- Swinging end stop for a robot's column: lets it turn a little past half a turn each way before a lug on the base halts it.
- Datum: the column's axis; z = 0 at the hub's lower face, upward.
- Hub: 239.4 mm diameter, shoulder at z = 16. Three washers under z = 0 reach out to 123.5 mm radius and keep the piece on.
- Two polyurethane buffers on the column, 40 mm across and 40 mm high, centred at 151 mm radius and z = 8. At 17° of swing either way, a buffer's face lies parallel to the stop's centre line, 21 mm from it.
- Base lug: 30 mm wide, inner face at 187 mm radius, z = -14 to 22. The drum's wall is at 205 mm.
- The drive can push with 2,500 N m, and turns the column at up to 127°/s. With the arm stretched out, about 70 kg turn with it at 1.2 m from the axis, and 8 kg of load at 2.2 m.
- Dry, enclosed. 400 a year.

Everything lies in one plane, so this is a flat ring with one finger, laser-cut from 15 mm S1100QL, a plate that comes quenched and tempered, so that no hardening warps the ring afterwards. It is coated with zinc flake of a kind that cures at no more than 200 °C, because electroplating can make so strong a steel brittle, and more heat can soften it. The 240 mm bore turns freely on the hub, and 15 mm leaves 1 mm of end play.

The finger is 42 mm wide, to meet the buffers at 17°, and reaches to 200 mm: 13 mm over the lug and 5 mm short of the drum.

The ring is the weak place. The lug pushes with 2,500 / 0.188 = 13.3 kN and the buffer holds with 2,500 / 0.151 = 16.6 kN. That leaves about 410 N m at the finger's root, half in each arm of the ring. A section of 12 x 15 mm has 360 mm³, so it sees 205,000 / 360 = 570 MPa; the plate yields at 1,100. More than 12 mm does not fit, because the buffers' rounded edges pass only 1 mm outside the ring.

That is for a steady push. At 127°/s, or 2.2 rad/s, the stretched arm and its load have 70 x 1.2² + 8 x 2.2² = 140 kg m² and bring 140 x 2.2² / 2 = 340 J. A ring of tempered 42CrMo4, which yields at about 750 MPa, would give way once the buffer holds with 16.6 x 750 / 570 = 21.8 kN. To take 340 J by then, the buffer would have to give 2 x 340 / 21.8 = 31 of its 40 mm, which is more than it can. S1100QL holds until 16.6 x 1,100 / 570 = 32 kN, and then 2 x 340 / 32 = 21 mm would do, about half the buffer's height.

Polyurethane stiffens as it is squeezed, though, and has taken less than 340 J by the time it holds with 32 kN. So a hit at full speed can still bend the ring. It bends right through at 1.5 times that load, or 48 kN, if the plate is only just as strong as it must be. Such plate can reach 1,550 MPa before it tears, though, and the ring then passes on up to 1.5 x 16.6 x 1,550 / 570 = 68 kN to the buffer's seat and 68 x 151 / 188 = 55 kN to the lug. The designers of the column and the base are asked to make both hold that, so that the ring gives way before the castings. Fit a new one after every such hit, and before the series is made, run a loaded robot into both stops at full speed to show that the bending ring still halts it.

The model, in CadQuery:

```python
"""Stop ring. It rides on the column's hub. The base's lug drags its finger against a buffer once the column has turned 186 degrees either way from its middle position, where the finger points away from the lug"""

import cadquery as cq

STOP_HUB = 240
STOP_RING = 15  # plate S1100QL, for hits at full speed
STOP_RIM = 12
STOP_FINGER = 42

stop = (
    cq.Workplane("XY")
    .circle(STOP_HUB / 2 + STOP_RIM)
    .extrude(STOP_RING)
    .union(
        cq.Workplane("XY")
        .center(0, -100)
        .rect(STOP_FINGER, 200)
        .extrude(STOP_RING)
    )
    .edges("|Z")
    .filter(lambda e: -210 < e.Center().y < -100)
    .fillet(2)
    .cut(cq.Workplane("XY").circle(STOP_HUB / 2).extrude(STOP_RING))
)

result = stop
```
